Design the top of an outrunner's rotor, which carries a steel magnet ring and passes its 0.2 N·m to a propeller at 30,000 rpm. Heights are from the motor's mounting face: the ring is 27.5 mm outside and 25.6 mm in the bore and ends at 15.2 mm, fourteen magnets 4.4 mm wide are glued inside it with their tops at 13.8 mm, the 22 mm stator's coils rise to 15.5 mm, the shaft offers a 5.53 mm seat above a collar at 15.2 mm, and the propeller sits at 19.6 mm. The windings need cooling air, the rotor must run true, and 2,000 are made a year.

Running true comes first, so the crown, bore and ring spigot are turned in one holding from 7075-T6 bar. The spigot is 25.56 mm, which leaves 0.02 mm a side for glue. The hub is bored 5.5 mm, a 0.03 mm press fit on the shaft.

The magnets must be evenly spaced while their glue sets. The spigot therefore runs down to 12.3 mm and has fourteen slots, 4.5 mm wide and 1.5 mm deep, milled in its end. Each magnet has 0.1 mm of play, and the slot's end sets its height.

Five windows between radii of 5.8 and 11.5 mm let air through to the coils. The spokes between them are 4.2 mm wide, and a 2.2 mm slot splits each into two 1 mm legs, which opens more area. The torque puts only 0.2 / 0.0115 / 5 = 3.5 N on a spoke at its outer end. The roof lies at 16.2 mm, 0.7 mm above the coils.

The part in build123d (millimetres):

```python
"""Bell. Five twin spokes between the hub and the spigot for the flux ring; the spigot ends in a tooth between each two magnets."""

import math
from build123d import *

BELL_D, RING_BORE, RING_Z = 27.5, 25.6, (6.2, 15.2)
STATOR_Z = (6.8, 13.8)
POLES = 14
MAGNET_W = 4.4
BOND = 0.02
COMB_H, COMB_GAP = 1.5, MAGNET_W + 0.1  # the teeth on the bell that space the magnets
BELL_EDGE_Z, BELL_RIM, BELL_SEAT = 16.6, (12.7, 17.6), (5.5, 19.6)
BELL_BORE, BELL_HUB_D, BELL_ROOM_D, BELL_ROOF = 5.5, 9, 23.8, 16.2
SPOKES, SPOKE_W, SPOKE_SLOT, WINDOW_R, RIM_GROOVE_Z = 5, 4.2, 2.2, (5.8, 11.5), 16.8


def turned(point, angle):
    c, s = math.cos(math.radians(angle)), math.sin(math.radians(angle))
    return (point[0] * c - point[1] * s, point[0] * s + point[1] * c, *point[2:])


def outline(corners, radius=0):
    """A face through (x, y) or (x, y, corner radius)."""
    points, edges, ends = [Vector(c[:2]) for c in corners], [], []
    for k, (p, corner) in enumerate(zip(points, corners)):
        r = corner[2] if len(corner) > 2 else radius
        back, ahead = (points[k - 1] - p).normalized(), (points[(k + 1) % len(points)] - p).normalized()
        run = r / math.tan(math.radians(back.get_angle(ahead)) / 2) if r else 0
        ends.append((p + back * run, p + ahead * run))
        if r:
            edges.append(Edge.make_tangent_arc(ends[-1][0], -back, ends[-1][1]))
    edges += [Edge.make_line(ends[k - 1][1], ends[k][0]) for k in range(len(ends))]
    face = Face(Wire(edges))
    return face if face.normal_at().Z > 0 else -face


def lathe(profile):
    """The half section (radius, z) of a round piece."""
    return Plane.XZ * outline(profile)


def bell_window():
    """The opening between two spokes."""
    with BuildSketch(mode=Mode.PRIVATE) as window:
        Circle(WINDOW_R[1])
        Circle(WINDOW_R[0], mode=Mode.SUBTRACT)
        apex = (SPOKE_W / 2 / math.tan(math.pi / SPOKES), SPOKE_W / 2)
        far = turned((BELL_D, 0), 360 / SPOKES)
        add(outline([apex, (apex[0] + BELL_D, apex[1]), (apex[0] + far[0], apex[1] + far[1])]), mode=Mode.INTERSECT)
        fillet(window.vertices(), 1.1)
    return window.sketch.face()


spigot, foot = RING_BORE / 2 - BOND, STATOR_Z[1] - COMB_H
with BuildPart() as bell:
    revolve(lathe([(BELL_BORE / 2 + 0.3, RING_Z[1]), (BELL_HUB_D / 2, RING_Z[1]), (BELL_HUB_D / 2, BELL_ROOF), (BELL_ROOM_D / 2, BELL_ROOF),
                   (BELL_ROOM_D / 2, foot), (spigot, foot), (spigot, RING_Z[1]), (BELL_D / 2, RING_Z[1]), (BELL_D / 2, BELL_EDGE_Z), BELL_RIM, BELL_SEAT,
                   (BELL_BORE / 2, BELL_SEAT[1]), (BELL_BORE / 2, RING_Z[1] + 0.3)]), Axis.Z)
    with BuildSketch(Plane.XY.offset(foot)):
        with PolarLocations(BELL_ROOM_D / 2, POLES):
            Rectangle(3, COMB_GAP)
    extrude(amount=COMB_H, mode=Mode.SUBTRACT)
    with BuildSketch(Plane.XY.offset(RING_Z[1])):
        with PolarLocations(0, SPOKES):
            add(bell_window())
        with PolarLocations(sum(WINDOW_R) / 2, SPOKES):
            SlotOverall(WINDOW_R[1] - WINDOW_R[0], SPOKE_SLOT)
    extrude(amount=BELL_SEAT[1], mode=Mode.SUBTRACT)
    with BuildSketch(Plane.XY.offset(RIM_GROOVE_Z)):
        with PolarLocations(WINDOW_R[1] + 0.5, SPOKES):
            Rectangle(5, SPOKE_SLOT)
    extrude(amount=BELL_SEAT[1], mode=Mode.SUBTRACT)

result = bell.part
```
